One motor closes the fingers of a prosthetic hand, and the thumb has to follow in the opposite sense. A connecting piece runs from a pin on the finger frame to a pin on the thumb.

- Pin diameter 4 mm at both ends, centres 50.0 mm apart.
- Each pin sits 11 mm from its own axis and swings 50°. Both joints must run without noticeable play, as play shows at the fingertips.
- The gap between finger plate and thumb plate is 4.3 mm.
- The finger axle's head, 9 mm in diameter, stands in that gap. The line between the pins passes its axis at 10 mm.
- The thumb axle's collar, also 9 mm in diameter, runs right across the gap.
- Load: tension of 550 N in every full grip, 1.7 kN if the thumb is forced. Opening pushes with about 40 N.
- Sweat may get under the glove; no regular oiling.
- Quantity: 200 a year.

The load is almost pure tension, so a flat bar is enough. It is cut by laser from 4 mm stainless 304, which leaves 0.15 mm on either side in the gap and needs no coating against sweat.

Stainless on a steel pin would gall without oil, so each eye holds a bought composite bush, 4 × 5.5 × 4 mm. The two seats are reamed in one jig, which fixes the 50.0 mm.

The eyes are 10 mm across. Beside the bush 4.5 × 4 = 18 mm² remains: 1700 / 18 = 94 MPa. Between the eyes the bar narrows to 6 mm, where 1700 / 24 = 71 MPa. Both are well under 304's yield of about 200. Each eye clears the head or collar of its axle by 11 − 5 − 4.5 = 1.5 mm.

The model, in CadQuery:

```python
"""Link."""

import math
import cadquery as cq

FINGER_AXIS = (1, 77)
THUMB_AXIS = (14, 24)
SMALL_BUSH_D = 5.5
CRANK_R, FINGER_CRANK_ANGLE, THUMB_CRANK_ANGLE, EYE_R = 11, 195, 60, 5
LINK_THICK = 4
LINK_WAIST = 6


def toward(origin, distance, angle):
    return origin[0] + distance * math.cos(math.radians(angle)), origin[1] + distance * math.sin(math.radians(angle))


FINGER_CRANK = toward(FINGER_AXIS, CRANK_R, FINGER_CRANK_ANGLE)
THUMB_CRANK = toward(THUMB_AXIS, CRANK_R, THUMB_CRANK_ANGLE)
LINK_LONG = math.dist(FINGER_CRANK, THUMB_CRANK)


def belt(*wheels):
    """The outline of a belt that runs anticlockwise round wheels of (x, y, radius); a negative radius presses from outside."""
    runs = []
    for (x0, y0, r0), (x1, y1, r1) in zip(wheels, [*wheels[1:], wheels[0]]):
        out = math.degrees(math.atan2(y1 - y0, x1 - x0) - math.acos((r0 - r1) / math.hypot(x1 - x0, y1 - y0)))
        runs.append((toward((x0, y0), r0, out), toward((x1, y1), r1, out)))
    outline = cq.Workplane("XY").moveTo(*runs[0][0])
    for (_, end), (following, _) in zip(runs, [*runs[1:], runs[0]]):
        outline = outline.lineTo(*end).tangentArcPoint(following, relative=False)
    return outline.close()


def link_outline():
    aside, inward = LINK_WAIST / 2 + 10, 7.6
    return belt((0, 0, EYE_R), (inward, -aside, -10), (LINK_LONG - inward, -aside, -10), (LINK_LONG, 0, EYE_R), (LINK_LONG - inward, aside, -10), (inward, aside, -10))


link = (
    link_outline()
    .extrude(LINK_THICK)
    .faces(">Z")
    .workplane(origin=(0, 0, LINK_THICK))
    .pushPoints([(0, 0), (LINK_LONG, 0)])
    .hole(SMALL_BUSH_D)
)

result = link
```
